Each track of a small rover runs round a free wheel at the front. A 3 mm axle passes right across the rover, and one bracket on each side of the deck carries it. Two are needed a year.

Datum: the bracket's outer face and the deck's top face.

- Axle: 10 mm above the deck. It stays still while the wheels turn. A 4.6 mm spacer runs against the outer face.
- Deck screws: two M3, 13 and 21 mm inboard, in line with the axle. They slide 2 mm forward and back in slots.
- Nuts on the deck stand 7.8 mm ahead of the axle at mid-travel.
- The track's middle is 23 mm outboard. The two brackets' outer faces are 76 mm apart.
- Loads at the wheel: 36 N rearward when a track jams, 11 N upward when the rover tips on its nose, and up to 110 N upward in a nose-low landing.
- Soil and dust.

An L-shaped strip joins a flat deck to a cross axle with one bend. I cut it by laser from 3 mm stainless 304 and bend it to a 2 mm inside radius. The axle hole is so near the bend that I drill it afterwards, to 3.1 mm.

The nuts ahead set the width. After 2 mm of tensioning 5.8 mm is left, so the strip is 11 mm wide, 5.5 to each side. The upright ends in a radius round the axle, 15.5 mm above the deck. The foot is 25 mm long, which leaves 2.3 mm of steel past the inner screw's hole. With 1.5 mm more, the right bracket's foot would press about 0.6 mm into the water hose that passes its end.

The jam load acts along the strip's width, where it is stiff. Tipping on the nose puts about 14.7 N on the bracket, and over 11.5 mm to the first screw that is 15 N/mm².

The landing load sets the thickness. It puts about 147 N on the bracket, and over 11.5 mm to the first screw that is 148 N/mm², against a yield of 205 N/mm². The foot of a 1.5 mm strip would start to yield at about 36 N on the wheel, a third of the 110 N, so a hard nose-low landing would bend the bracket. A spare is no help to a rover that has to drive off from where it lands.

CAD program (OpenSCAD, mm):

```openscad
// Idler bracket.

$fn = 96;

M3_CLEAR = 3.4;
LOWER_Z = 16;
ANGLE_T = 3;  // the thickness bears a nose-low landing
ANGLE_W = 11;
ANGLE_R = 2;
IDLER_FOOT = 25;  // the foot ends short of the water hose
IDLER_FOOT_HOLES = [13, 21];
END_Z = 26;
AXLE_BORE = 3.1;  // drilled after bending

// A flat leg along +x, from the bend to its round end; holes are [position, diameter].
module leg(length, holes) {
    knee = ANGLE_R + ANGLE_T;
    linear_extrude(ANGLE_T)
        difference() {
            union() {
                translate([knee, -ANGLE_W / 2])
                    square([length - knee - ANGLE_W / 2, ANGLE_W]);
                translate([length - ANGLE_W / 2, 0])
                    circle(ANGLE_W / 2);
            }
            // the round end stops at the bend
            translate([0, -ANGLE_W / 2])
                square([knee, ANGLE_W]);
            for (h = holes)
                translate([h[0], 0])
                    circle(d = h[1]);
        }
}

// A round-ended strip, its back on x = 0 and its foot along +x.
module steel_angle(foot, foot_holes, rise, eyes) {
    knee = ANGLE_R + ANGLE_T;
    rotate([90, 0, 0])
        linear_extrude(ANGLE_W, center = true)
            intersection() {
                translate([knee, knee])
                    difference() {
                        circle(knee);
                        circle(ANGLE_R);
                    }
                square(knee);
            }
    leg(foot, [for (a = foot_holes) [a, M3_CLEAR]]);
    translate([ANGLE_T, 0, 0])
        rotate([0, -90, 0])
            leg(rise, eyes);
}

steel_angle(IDLER_FOOT, IDLER_FOOT_HOLES,
            END_Z - LOWER_Z + ANGLE_W / 2, [[END_Z - LOWER_Z, AXLE_BORE]]);
```
